At the end of each arm of a spray drone, a motor has to be held upright on a round tube. We need 1,800 of these holders a year.

Datum: where the motor's axis crosses the tube's axis; "inboard" is towards the hub.
- Tube: 32 mm outside, 1 mm wall, ends 48 mm inboard. It has an upright 4 mm cross hole 56 mm inboard.
- Motor: 77 mm across, base 9 mm above the tube's axis. Four M4 threads on a 32 mm circle, at 45° to the arm; a centring boss 18 mm across and 1.5 deep.
- Three 3.5 mm motor leads must pass from the tube to the motor's base, 26 mm inboard.
- Loads: 106 N upward and 2.6 N m about the motor's axis.
- On two arms in six, a small spray nozzle must hang below the tube's end.
- Outdoors, in spray mist; the motor must be replaceable.

The load is light: 106 N on a 26 mm lever is 2.8 N m at the lead slot, under 10 MPa in the walls there. What matters is a motor that stands square and can't turn on the tube. I mill it from 6061-T6, so that tube bore and motor seat are both cut true.

The body is 38 mm square with bevelled corners. Its bore is 32.1 mm and 47 deep. A 1.5 mm slit and two M3 screws close it on the tube, and a 4 mm pin through the tube's hole stops it turning. The screws sit in a lug under the tube, where longer ones can also hold the nozzle.

The motor stands on a 4 mm floor with an 18.1 mm centring hole. Below, a pocket 31 wide is open downward, so a key reaches the four M4 screws. The leads come through an 18 mm bore and rise through a slot of 18 × 7. The underside tapers towards the nose to save mass.

The model, in CadQuery:

```python
"""Motor mount."""

import cadquery as cq

LEAD_IN = 0.5
CLEARANCE = {3: 3.4, 4: 4.5, 5: 5.5}  # ISO 273 medium
CROSS_PIN_D = 4
TUBE_SEAT = 32.1
TUBE_END = -48
MOUNT_AF, MOUNT_BEVEL, MOUNT_X0, MOUNT_STEP, MOUNT_X1 = 38, 8, -95, -40, 22
SEAT_Z, SEAT_T, NOSE_Z, NOSE_R = 9, 4, -1, 10
POCKET_X0, POCKET_X1, POCKET_W, POCKET_R = -38, 18, 31, 5.5
LEAD_BORE, LEAD_Z, LEAD_SLOT, LEAD_X = 18, -4.5, (18, 7), -26
LUG_W, LUG_X1, LUG_Z = 13, -68, -26
SLIT_W, SLIT_R, SLIT_X, SLIT_Z = 1.5, 25, -76, -39  # the saw's radius and where its centre stops
CLAMP_X, CLAMP_Z, TIP_PIN_X = (-89, -75), -22.3, -56
MOTOR_PCD = 32
MOTOR_PILOT_D = 18
PIVOT_PLAY = 0.05

mount = (
    cq.Workplane("XY", origin=(MOUNT_X0, 0, 0))
    .box(MOUNT_X1 - MOUNT_X0, MOUNT_AF, MOUNT_AF, centered=(False, True, True))
    .edges("|X")
    .chamfer(MOUNT_BEVEL)
)

# the motor's seat above, the taper below
seat = (
    cq.Workplane("XZ")
    .polyline([(MOUNT_STEP, SEAT_Z), (MOUNT_X1, SEAT_Z), (MOUNT_X1, MOUNT_AF), (MOUNT_STEP, MOUNT_AF)])
    .close()
    .extrude(MOUNT_AF, both=True)
)
taper = (
    cq.Workplane("XZ")
    .polyline([(TUBE_END, -MOUNT_AF / 2), (MOUNT_X1, -MOUNT_AF / 2), (MOUNT_X1, NOSE_Z)])
    .close()
    .extrude(MOUNT_AF, both=True)
)
mount = mount.cut(seat).cut(taper).edges("|Z and >X").fillet(NOSE_R)

lug = cq.Workplane("XY", origin=(MOUNT_X0, 0, LUG_Z)).box(
    LUG_X1 - MOUNT_X0, LUG_W, -LUG_Z - MOUNT_AF / 2, centered=(False, True, False)
)
mount = mount.union(lug)

tube_seat = cq.Workplane("YZ", origin=(MOUNT_X0, 0, 0)).circle(TUBE_SEAT / 2).extrude(TUBE_END - MOUNT_X0)
mount = mount.cut(tube_seat).faces("<X").edges("%CIRCLE").chamfer(LEAD_IN)

lead_bore = cq.Workplane("YZ", origin=(TUBE_END, 0, LEAD_Z)).circle(LEAD_BORE / 2).extrude(POCKET_X0 - TUBE_END)
pocket = (
    cq.Workplane("XY", origin=((POCKET_X0 + POCKET_X1) / 2, 0, SEAT_Z - SEAT_T))
    .rect(POCKET_X1 - POCKET_X0, POCKET_W)
    .extrude(-MOUNT_AF)
    .edges("|Z")
    .fillet(POCKET_R)
)
mount = mount.cut(lead_bore).cut(pocket)

seat_holes = (
    cq.Workplane("XY", origin=(0, 0, SEAT_Z))
    .circle(MOTOR_PILOT_D / 2 + PIVOT_PLAY)
    .polarArray(MOTOR_PCD / 2, 45, 360, 4)
    .circle(CLEARANCE[4] / 2)
    .pushPoints([(LEAD_X, 0)])
    .slot2D(*LEAD_SLOT, angle=90)
    .extrude(-SEAT_T)
)
mount = (
    mount.cut(seat_holes)
    .edges(cq.selectors.NearestToPointSelector((0, 0, SEAT_Z)))
    .chamfer(LEAD_IN)
)

# the clamp's slit
slit = (
    cq.Workplane("XZ", origin=(MOUNT_X0, 0, SLIT_Z))
    .slot2D(2 * (SLIT_X - MOUNT_X0) + 2 * SLIT_R, 2 * SLIT_R)
    .extrude(SLIT_W / 2, both=True)
)
mount = mount.cut(slit)

clamp_points = [(x, CLAMP_Z) for x in CLAMP_X]
clamp_face = cq.Workplane("XZ", origin=(0, LUG_W / 2, 0))
clearance_holes = clamp_face.pushPoints(clamp_points).circle(CLEARANCE[3] / 2).extrude(LUG_W / 2)
thread_holes = clamp_face.pushPoints(clamp_points).circle(3 / 2).extrude(LUG_W)
mount = mount.cut(clearance_holes).cut(thread_holes)

tip_pin = cq.Workplane("XY", origin=(TIP_PIN_X, 0, MOUNT_AF / 2)).circle(CROSS_PIN_D / 2).extrude(-MOUNT_AF)
result = mount.cut(tip_pin)
```
